Middle gear of a robot vacuum's drive: it takes the turning from one nylon gear and passes it to another, slowing it 3.33 times at each mesh. Datum: ground level, z up, mm. The three upright axes stand 13 apart in a triangle.

- Driver: 12 teeth, profile shift +0.3, z 30.9 to 34.8. Above it, on the same axis, a bevel wheel of radius 10.6, up to z 37.6.
- Driven: 40 teeth, shift −0.3, z 26.6 to 29.6; its hub, 4.4 across, rises to z 33.7.
- All module 0.5, 20°.
- A fixed steel pin, 2 across, runs right through. Stops stand at z 26.3 below and z 40.1 above.

Torque on this gear is 8 mN m at 900 rpm, and 43 mN m when the motor stalls. Greased once. Yearly need: 100,000.

Both ratios come from 40 and 12 teeth, so the piece is a 40-tooth wheel with a 12-tooth pinion under it. The shifts, −0.3 and +0.3, mirror those of the mates and keep the pinion from being undercut.

The pinion carries the load: 43 mN m at a 3 mm pitch radius is 14 N at stall. On a 3 mm face of module 0.5, with a tooth form factor of 0.32, that is 14 / (3 x 0.5 x 0.32) = 29 MPa, which acetal bears for a moment. Acetal also suits the nylon mates and runs directly on the steel pin, in a 2.2 mm bore.

The hub reaches up to z 39.5, for a long bearing that keeps the wheel from tilting. At 4.1 mm across it passes the bevel wheel by 0.35 mm. It ends 0.6 mm below the upper stop, which leaves room for the gate's mark. The wheel is cored to a 1.5 mm web, so that it shrinks evenly and stays round.

The model, in build123d:

```python
"""Spur cluster. z = 0 is the underside of its 40-tooth wheel, 31.1 above the ground."""

from math import acos, cos, degrees, pi, radians, sin, tan
from build123d import *

THIN = 1.5  # the wheel's web
DRAFT = 1
CORE_DRAFT = 0.6  # the hub; the bore is straight
PLAY = 0.2  # between mouldings
PIN_D = 2
RUNNING_BORE = PIN_D + PLAY
MODULE, PRESSURE_ANGLE, BACKLASH, SHIFT = 0.5, 20, 0.1, 0.3
PINION_TEETH = 12
WHEEL_TEETH = 40
FACE_W = 3
SPUR_HUB_D = 4.1
OUTPUT_Z, SECOND_Z, HUB_TOP = 26.6, 31.1, 39.5  # undersides of the driven wheel and of this one, and the hub's top; the driver runs 1.3 above the driven wheel
LOW = (Align.CENTER, Align.CENTER, Align.MIN)


def polar(r, angle):
    return r * cos(radians(angle)), r * sin(radians(angle))


def prism(outline, start, end, mode=Mode.ADD, draft=DRAFT):
    """Extrudes an outline from one height to another, narrowing by its draft."""
    faces = [face if face.normal_at().Z > 0 else -face for face in outline.faces()]
    solids = [extrude(face, abs(end - start), taper=draft, mode=Mode.PRIVATE).solid() for face in faces]
    add([Pos(0, 0, start) * (solid if end > start else solid.mirror(Plane.XY)) for solid in solids], mode=mode)


def pegs(points, d, start, end, mode=Mode.ADD, draft=CORE_DRAFT):
    """Round bosses or holes, d across at the start and narrowing toward the end."""
    radii = d / 2, d / 2 - abs(end - start) * tan(radians(draft))
    with Locations(*[(x, y, min(start, end)) for x, y in points]):
        if draft:
            Cone(*(radii if end > start else radii[::-1]), abs(end - start), align=LOW, mode=mode)
        else:
            Cylinder(d / 2, abs(end - start), align=LOW, mode=mode)


def holes(points, d, start, end):
    pegs(points, d, start, end, Mode.SUBTRACT, 0)


def flank(teeth, shift, module=MODULE):
    """An involute flank as (radius, half the tooth's angle), from the root to the tip."""
    angle = radians(PRESSURE_ANGLE)
    pitch = module * teeth / 2
    base, root, tip = pitch * cos(angle), pitch - (1.25 - shift) * module, pitch + (1 + shift) * module
    half = (module * (pi / 2 + 2 * shift * tan(angle)) - BACKLASH / 2) / (2 * pitch) + tan(angle) - angle
    start = max(base, root)
    radii = [start + (tip - start) * k / 3 for k in range(4)]
    points = [(r, half - tan(acos(base / r)) + acos(base / r)) for r in radii]
    return [(root, half)] * (root < base - 0.02) + points


def toothed_outline(teeth, side):
    """Teeth all round from one flank of (radius, degrees); a tooth points along +x."""
    rising, falling = [polar(r, -a) for r, a in side], [polar(r, a) for r, a in side]
    with BuildLine() as tooth:
        for points in (rising, falling):
            Spline(*points[-4:])
            if len(points) > 4:
                Line(*points[:2])
        Line(rising[-1], falling[-1])
        Line(falling[0], polar(side[0][0], 360 / teeth - side[0][1]))
    return Face(Wire([edge.rotate(Axis.Z, 360 * k / teeth) for k in range(teeth) for edge in tooth.edges()]))


def spur_teeth(teeth, shift, start, end):
    prism(toothed_outline(teeth, [(r, degrees(a)) for r, a in flank(teeth, shift)]), start, end, draft=0)


def spur_wheel():
    """A 40-tooth wheel on z = 0, cored from above to an even web."""
    spur_teeth(WHEEL_TEETH, -SHIFT, 0, FACE_W)
    holes([(0, 0)], MODULE * WHEEL_TEETH - 4.4, THIN, FACE_W)


with BuildPart() as cluster:
    spur_wheel()
    spur_teeth(PINION_TEETH, SHIFT, 0, OUTPUT_Z - PLAY - SECOND_Z)
    pegs([(0, 0)], SPUR_HUB_D, THIN, HUB_TOP - SECOND_Z)
    holes([(0, 0)], RUNNING_BORE, -2 * FACE_W, 4 * FACE_W)

result = cluster.part
```
